Design the propeller for the three motors of a six-rotor drone that turn anticlockwise, seen from above. We need 6,000 a year, at a price that lets owners keep spares. We can't make carbon laminate.

The hub's underside is z = 0, on the motor's axis.
- It sits on a motor hub 19 mm across, with a 4.02 mm pilot shaft and two M3 screws 12 mm apart.
- A round cap, 25 mm across, clamps it from above.
- The motor's bell, 46.2 mm across, lies 4.5 mm below the seat.
- Neighbouring propellers' centres are 398 mm away, and they carry the same diameter.

Each propeller hovers at 11 N and should lift about 21 N at 6,300 rpm. The motor gives 0.30 N m lasting and 0.48 N m at peak. It flies outdoors over dusty ground.

A large, slow propeller lifts most for its power, so I take the largest common size that fits. At 381 mm (15 in), tips pass 17 mm apart. At 406 mm they would meet. The pitch is 102 mm.

Without laminate, PA6-GF30 in a mould is the cheap way to a repeatable blade. It bends more than carbon, so the blade is thick at the root: 4 mm at the hub, falling to 1.3 mm at the tip. The stress is highest about 41 mm out, where the blade is 18.6 × 3.3 mm. Half the thrust, 10.5 N some 91 mm further out, gives 0.96 N m over about 18 mm³, or 53 MPa. Centrifugal pull adds to that, so thrust and fatigue are to be tested.

The chord is widest, 31.8 mm, at 78 mm radius. Sections have 6 % camber, a round nose and a trailing edge of 0.5 mm that the mould can fill. The bore is 4.06 mm, so the pilot centres it.

CAD program (build123d, mm):

```python
"""Propeller CCW."""

import math
from build123d import *

CLEAR = 3.2
SHAFT_PRESS = 4.02
PROP_SCREWS = 12  # propeller seat: 4 mm pilot, two M3 at 12
PROP_D, PROP_PITCH, PROP_HUB_T, PROP_HUB_HALF, PROP_NECK, PROP_BORE = 381, 102, 4, 17, 14, SHAFT_PRESS + 0.04
BLADE = [(17, 7, -7, 4, 0), (29, 7.4, -7.4, 3.7, 0.3), (41, 9.2, -9.4, 3.3, 0.75), (53, 12.6, -12.8, 2.9, 1.05), (65, 15, -15.4, 2.7, 1.2),
         (78, 15.6, -16.2, 2.5, 1.2), (92, 15.6, -15.9, 2.3, 1.1), (108, 15.3, -15, 2.1, 1.05), (125, 14.7, -13.8, 2, 1), (142, 13.7, -12.4, 1.8, 1),
         (158, 12.3, -10.9, 1.6, 1), (172, 10.4, -9.4, 1.5, 1), (183, 7.9, -8.2, 1.4, 1), (PROP_D / 2, 4.8, -7.3, 1.3, 1)]
CAMBER = 0.06  # of the chord
FOIL = [(0.05, 0.6), (0.15, 0.9), (0.33, 1), (0.66, 0.76), (1, 0)]  # along the chord, from behind the round nose: share of the greatest thickness
TRAIL_T = 0.5  # the land of a moulded trailing edge
ON_BASE = (Align.CENTER, Align.CENTER, Align.MIN)


def discs(plane, points, d):
    with BuildSketch(plane) as sketch:
        with Locations(*points):
            Circle(d / 2)
    return sketch.sketch


def chord_line(row, y):
    """The height of a blade section's chord at y. The leading edge stays under the hub's top."""
    r, lead, _, thick, share = row
    slope = share * PROP_PITCH / (2 * math.pi * r)
    return PROP_HUB_T / 2 + min(0, 1.3 - lead * slope) + y * slope


def blend(row):
    """From 0 at the flat hub to 1 in the aerofoil."""
    return min(row[4] / 0.9, 1)


def camber_line(row, t):
    """y and height of a section's middle, from the leading edge (t = 0) to the trailing edge."""
    _, lead, trail, _, _ = row
    y = lead + (trail - lead) * t
    return y, chord_line(row, y) + blend(row) * CAMBER * (lead - trail) * 4 * t * (1 - t)


def blade_section(row, hand):
    """An aerofoil with a round nose and a thin trailing edge; at the hub, a rectangle."""
    r, thick, share = row[0], row[3], blend(row)
    nose = FOIL[0][0]

    def skin(t, bulge, side):
        y, z = camber_line(row, t - (1 - share) * nose * (t == nose))
        return r, hand * y, z + side * (thick + share * (max(bulge * thick, TRAIL_T) - thick)) / 2

    back, face = ([skin(t, bulge, side) for t, bulge in FOIL] for side in (1, -1))
    y, z = camber_line(row, 0)
    steps = [t for t, _ in FOIL]
    return Face(Wire([Edge.make_spline(back, parameters=steps), Edge.make_line(back[-1], face[-1]), Edge.make_spline(face, parameters=steps),
                      Edge.make_spline([face[0], (r, hand * y, z), back[0]], parameters=[0, 0.5, 1])]))


hand = 1

with BuildPart() as blade:
    loft([blade_section(row, hand) for row in BLADE])
with BuildPart() as prop:
    Box(2 * PROP_HUB_HALF, PROP_NECK, PROP_HUB_T, align=ON_BASE)
    with PolarLocations(0, 2):
        add(blade.part)
    extrude(discs(Plane.XY, [(0, 0)], PROP_BORE), PROP_HUB_T, mode=Mode.SUBTRACT)
    extrude(discs(Plane.XY, [(PROP_SCREWS / 2, 0), (-PROP_SCREWS / 2, 0)], CLEAR), PROP_HUB_T, mode=Mode.SUBTRACT)

result = prop.part
```
